Close the outer end of a linear module's idler housing, and give two tensioning screws something to pull against.

The housing's end face is 65 mm wide and 52 mm high, with its upper long edges rounded to 3 mm. Measured from the centreline and from the mounting face below, it has M3 threads at y = ±26, z = 12 and z = 45. Its opening is 45 mm wide, from z = 19 to z = 49, with the edge broken 0.5 mm.

Inside, a sliding belt carrier has M3 threads at y = ±18.5, z = 39. Screws through your part draw it outward with 150 N each. They are turned from outside while the module stays bolted down. No screw head may stand out, because hands and cartons pass this end. Dusty air, no water. 1,000 a year.

A flat plate does this, and its thickness follows from the screws. A countersunk M3 head goes 1.7 mm deep, so 3 mm leaves a 1.3 mm land under it and keeps the face flush.

The tensioning screws press the plate against the housing, so the four outer screws don't carry the belt. Each 150 N acts 4.5 mm inside the edge of the opening. On a band 20 mm wide, less the 6.7 mm head, 150 × 4.5 over (20 − 6.7) × 3²/6 gives 34 MPa, little for 6061-T6.

The outline is the housing's, 65 x 52 mm. The two upper corners have R3 to match, and the outer rim is rounded to 3 mm on the sides and the top, where hands pass. The lower edge stays square at the mounting face. This rounding is why the plate is milled from sheet and not just cut out. It is then tumbled and anodised.

CAD program (CadQuery, mm):

```python
"""End plate. Lying on its inner face; x is the body's width and y its height."""

import cadquery as cq

WIDTH = 65
HEIGHT = 52
EDGE_R = 3
END_T = 3
CLEAR = {3: 3.4, 4: 4.5}
SINK_D = 6.72  # head of ISO 10642 M3
BELT_Z = 39
TENSION_YS = (-18.5, 18.5)
END_SCREWS = [(y, z) for y in (-26, 26) for z in (12, 45)]

result = (
    cq.Workplane("XY", origin=(0, 0, -END_T))
    .box(WIDTH, HEIGHT, 2 * END_T, centered=(True, False, False))
    .edges("(>Z exc <Y) or (|Z and >Y)")
    .fillet(EDGE_R)
    .intersect(cq.Workplane("XY").box(WIDTH, HEIGHT, END_T, centered=(True, False, False)))
    .faces(">Z")
    .workplane(origin=(0, 0, END_T))
    .pushPoints(END_SCREWS + [(y, BELT_Z) for y in TENSION_YS])
    .cskHole(CLEAR[3], SINK_D, 90)
)
```
